A slip ring and an encoder's read head have to be held still above a turning pan shaft; this part does it, 12 times a year. It rests on two spacers with M3 threads at (0, ±66) from the shaft's axis. The slip ring has a 22 mm body that hangs down on the axis and a 44 mm flange on top, with three 3.4 mm holes on a 34 mm circle, one of them towards -y. The read head hangs below, with M3 threads at (±8, 33), and rides only 0.2 mm above its ring. Slip ring and head weigh about 80 g, and leads may pull with 10 N. Above the spacers' tops, a dome leaves 26 mm of height at the axis and 15 mm at 74 mm from it.

What matters is that the read head doesn't touch its ring. A bridge on both spacers is far stiffer than an arm from one. At 48 mm wide and 3 mm thick over the 132 mm span, 10 N in the middle bends it by less than 0.1 mm, even with the centre hole, against the 0.2 mm gap.

The width also gives the 44 mm flange a full seat. The centre hole is 23 mm, 0.5 mm clear of the slip ring's body all round, so the flange screws decide its position. Their three M3 threads are tapped straight into the sheet, six pitches long, which is enough for so light a part.

The ends run 8 mm past the spacers' holes, with corners rounded 16 mm. The piece is flat, so it is laser-cut from 5052-H32 sheet, tapped in a jig and anodised.

CAD program (CadQuery, mm):

```python
"""Slip ring bracket."""

import cadquery as cq

CLEARANCE = {3: 3.4, 4: 4.5, 6: 6.6}
DECK_EAR_AT = 66
BRACKET = (48, 148, 3)
READER_AT = 33
READER_SCREWS = 16
SLIP_D = 22
SLIP_PCD = 34
BOTH = (1, -1)

DECK_EARS = [(0, s * DECK_EAR_AT) for s in BOTH]
READER_HOLES = [(s * READER_SCREWS / 2, READER_AT) for s in BOTH]

result = (
    cq.Workplane("XY")
    .box(*BRACKET, centered=(True, True, False))
    .edges("|Z")
    .fillet(16)
    .faces(">Z")
    .workplane(origin=(0, 0, 0))
    .hole(SLIP_D + 1)
    .pushPoints(DECK_EARS + READER_HOLES)
    .hole(CLEARANCE[3])
    .polarArray(SLIP_PCD / 2, -90, 360, 3)
    .hole(3)
)
```
